Between the underside of a pump's aluminium base and the sliding bracket of its motor there has to be a rigid support that keeps the belt's pulleys in line. Taking the motor's shaft axis and mounting face as datum, the base is 27.2 mm above the axis and has a slot 8.1 mm wide and 1 mm deep along the shaft, centred 26 mm to one side, with M4 threads 5.5 and 22.5 mm behind the face; the bracket's bent corner, 2 mm in inside radius, slides up and down on the face 30 mm to that side and on the plane of the mounting face, and is locked from the side by two M4 screws 14 mm behind it, 1.3 mm below and 11.7 mm above the axis. The motor's body reaches 21.2 mm to the side, its belt pulls up with 40 N at the axis, 19.5 mm in front of the mounting face, and 1,500 pumps a year each need one.

The bracket needs two true faces at right angles, so this is a milled block of 6061, 28 × 8 × 35 mm, left plain.

Its 8 mm thickness fits the slot, which sets it parallel to the shaft. It also ends 22 mm from the axis, 0.8 mm clear of the motor. One long corner has a 2.5 mm chamfer towards the bracket's bend, whose inside radius is 2 mm. A 1.5 mm chamfer is too small: its edges foul the bend by 2 − √(2² − 0.5²) = 0.06 mm, and the bracket cannot seat on both faces. At 2.5 mm the edges lie 0.5 mm past the bend, on the bracket's flats, and 5.5 mm of the block's end face is left for the bracket to seat on.

Two 4.5 mm holes run through its full height for long M4 screws from below. The belt tries to tip the block about its inner edge: 40 N × 22 mm = 0.88 N·m. The screws are 4 mm from that edge, so they share 220 N, or 110 N each. The belt also tips the block forwards, which adds at most 40 × 19.5 / 22.5 = 35 N to the rear screw. Both are little for M4.

The bracket's two M4 threads cross the block midway between those holes, with 4.2 mm of metal left on each side. The lower one is 5.5 mm above the block's end.

The model, in OpenSCAD:

```openscad
/*
Motor hanger. The bracket's corner slides on two of its faces, which keep the pulleys in line.

The origin is the middle of the block's lower end: 14 mm behind the motor's mounting face, 26 mm to the side of the shaft's axis
and 6.8 mm below it. x runs back from the mounting face, y towards the shaft and z up.
*/

$fn = 96;

eps = 0.01;

CLEAR_4 = 4.5;
LEAD_IN = 0.3;
WALL = 2.5;
DECK_Z = 74;
BASE_T = 7;
BASE_Z = DECK_Z - WALL - BASE_T;
HANGER_L = 28;
HANGER_T = 8;
HANGER_H = 35;
HANGER_CHAMFER = 2.5;  // clears the bracket's bend, 2 in inside radius
HANGER_SEAT = 1;
HANGER_HOLES = [-8.5, 8.5];
HANGER_Z = BASE_Z + HANGER_SEAT - HANGER_H;
MOUNT_SCREWS_Z = [36, 49];  // heights above the table, like DECK_Z; the shaft's axis is at 37.3


// A drilled hole with its lead-in, from z = 0 up.
module hole(d, depth) {
    r = d / 2;
    rotate_extrude()
        polygon([
            [0, -eps],
            [r + LEAD_IN + eps, -eps],
            [r, LEAD_IN],
            [r, depth],
            [0, depth]
        ]);
}


module hanger_profile() {
    x = HANGER_L / 2;
    y = HANGER_T / 2;
    polygon([
        [-x + HANGER_CHAMFER, -y],
        [x, -y],
        [x, y],
        [-x, y],
        [-x, -y + HANGER_CHAMFER]
    ]);
}


difference() {
    linear_extrude(HANGER_H)
        hanger_profile();
    for (x = HANGER_HOLES)
        translate([x, 0, 0])
            hole(CLEAR_4, HANGER_H + 1);
    for (z = MOUNT_SCREWS_Z)
        translate([0, -HANGER_T / 2, z - HANGER_Z])
            rotate([-90, 0, 0])
                hole(4, HANGER_T + 1);
}
```
